Each robot vacuum has two geared drives for its corner brushes, and we need 200,000 lower housings a year for them. Taking the brush axis and the lid's seating plane as datum, the housing guides an 8 mm PA6 journal from 9.5 mm down, with a 24.7 mm gear above it, and holds a 2 mm pin at x = 14.5 that ends 13.1 mm down and carries a 32.7 mm gear 2.5 to 5.3 mm down and a pinion to 10 mm; a motor pinion turns at x = 33, and the lid's lip, 1.2 mm deep, runs 12.9, 17.5 and 12.5 mm round the three axes. Two 2.9 mm screws at (22, ±21.5) clamp it on chassis posts 2.5 mm down, the recess below is 15 mm deep with a 23 mm hole round the brush axis, the journal runs at 160 rpm in dust and hair, and a jam puts 17 N on the gear teeth.

A separate bush would cost a part and a press operation on every drive. Moulding the case in acetal lets the PA6 journal run directly in it, since the two plastics slide well together.

The bush is 7.8 mm long and reaches down into the hole in the chassis. Its bore is 8.16 mm and parallel for 2.8 mm in the middle, then opens toward both ends, so that a core from each mould half can draw. The pin's boss has a 1.98 mm hole, 2.9 mm deep, for a press fit.

The 1.8 mm walls follow the three gears and leave about 0.5 mm beside the brush gear. They give the lid's lip 0.1 mm of play. Two ears, 2.5 mm thick, fill the height between posts and lid, so the same two screws close the gearbox and fix it to the chassis.

The part in CadQuery (millimetres):

```python
"""Side case. The brush axis is x = y = 0; the lid seats at z = 29.5, and z = 0 is the floor that the robot drives on."""

from math import acos, atan2, cos, degrees, dist, radians, sin, tan
import cadquery as cq

DRAFT = 1
CASE_WALL = 1.8
BIG, SMALL = 2.9, 2.2  # thread-forming screws
CLEAR = {BIG: 3.2, SMALL: 2.5}
PIN_FIT = 0.99
PINION_TEETH = 10
PINION_M = 0.5
GEAR_PIN = 2
SIDE_STAGES = [(0.5, 48, 10), (PINION_M, 64, PINION_TEETH)]  # 30.7 to 1
SIDE_Z, SIDE_TOP, SIDE_BUSH, SIDE_SHAFT, SIDE_EARS = 15, 29.5, (12.2, 20), 8, [(22, -21.5), (22, 21.5)]


def polar(r, angle, about=(0, 0)):
    return about[0] + r * cos(radians(angle)), about[1] + r * sin(radians(angle))


def bearing_to(a, b):
    return degrees(atan2(b[1] - a[1], b[0] - a[0]))


def belt(circles, z, grow=0):
    """The outline of a belt laid anticlockwise round (centre, radius) circles."""
    leaves = [bearing_to(a, b) - degrees(acos((ra - rb) / dist(a, b))) for (a, ra), (b, rb) in zip(circles, circles[1:] + circles[:1])]
    path = cq.Workplane("XY", origin=(0, 0, z))
    for i, ((at, r), start, end) in enumerate(zip(circles, leaves[-1:] + leaves[:-1], leaves)):
        first = polar(r + grow, start, at)
        path = path.lineTo(*first) if i else path.moveTo(*first)
        path = path.threePointArc(polar(r + grow, start + (end - start) % 360 / 2, at), polar(r + grow, end, at))
    return path.close().val()


def belt_prism(circles, z0, z1, lean, grow=0):
    """A belt-shaped solid from z0 to z1 that narrows toward z1 by the draft angle."""
    shrink = abs(z1 - z0) * tan(radians(lean))
    return cq.Workplane(obj=cq.Solid.makeLoft([belt(circles, z0, grow), belt(circles, z1, grow - shrink)], True))


def boss(at, d, z0, z1):
    """A round boss from z0 to z1 that narrows toward z1 by the draft angle."""
    return cq.Workplane("XY", origin=(*at, z0)).circle(d / 2).extrude(z1 - z0, taper=DRAFT)


def turned(*points):
    """A solid of revolution about z from its (radius, z) outline."""
    return cq.Workplane("XZ").polyline(points).close().revolve(360, (0, 0, 0), (0, 1, 0))


def seat(d, z0, z1, land):
    """A bore that is parallel over its land at z1, and opens with draft toward its mouth at z0."""
    way = 1 if z1 > z0 else -1
    mouth = d / 2 + 0.015 * (abs(z1 - z0) - land)
    return turned((0, z0), (mouth + 0.3, z0), (mouth, z0 + way * 0.3), (d / 2, z1 - way * land), (d / 2, z1), (0, z1))


def pin_bore(at, d, z0, z1, lead):
    """A cored hole from its mouth at z0, which has a lead-in, down to z1."""
    return turned((0, z0), (d / 2 + lead, z0), (d / 2, z0 - lead), (d / 2, z1), (0, z1)).translate((*at, 0))


def centres(stage):
    return stage[0] * (stage[1] + stage[2]) / 2


def in_line(stages):
    return [(sum(map(centres, stages[:k])), 0) for k in range(len(stages) + 1)]


O = (0, 0)
SIDE_SHAFTS = in_line(SIDE_STAGES)
SIDE_CIRCLES = [(O, 14.8), (SIDE_SHAFTS[1], 19.4), (SIDE_SHAFTS[2], 14.4), (SIDE_SHAFTS[1], 19.4)]
SIDE_GEAR_Z = (19.5, 24.2, 27)

lid_plane = cq.Workplane("XY", origin=(0, 0, SIDE_TOP))
ears = cq.Sketch().push(SIDE_EARS).rect(8, 8).reset().vertices().fillet(3).reset()

case = (
    belt_prism(SIDE_CIRCLES, SIDE_TOP, SIDE_Z, 0.8)
    .union(lid_plane.placeSketch(ears).extrude(-2.5, taper=DRAFT))
    .cut(belt_prism(SIDE_CIRCLES, SIDE_TOP, SIDE_Z + CASE_WALL, 0.8, -CASE_WALL))
    .union(boss(O, SIDE_SHAFT + 4, SIDE_Z + 1, SIDE_BUSH[1]))
    .union(boss(O, SIDE_SHAFT + 4, SIDE_Z + 1, SIDE_BUSH[0]))
    .union(boss(SIDE_SHAFTS[1], 5, SIDE_Z + 1, SIDE_GEAR_Z[0] - 0.2))
)
for face in SIDE_BUSH:
    case = case.cut(seat(SIDE_SHAFT + 0.16, face, sum(SIDE_BUSH) / 2, 1.4))
case = case.cut(pin_bore(SIDE_SHAFTS[1], GEAR_PIN * PIN_FIT, SIDE_GEAR_Z[0] - 0.2, SIDE_Z + 1.4, 0.2))
case = case.cut(lid_plane.pushPoints(SIDE_EARS).circle(CLEAR[BIG] / 2).extrude(-2.5))

result = case
```
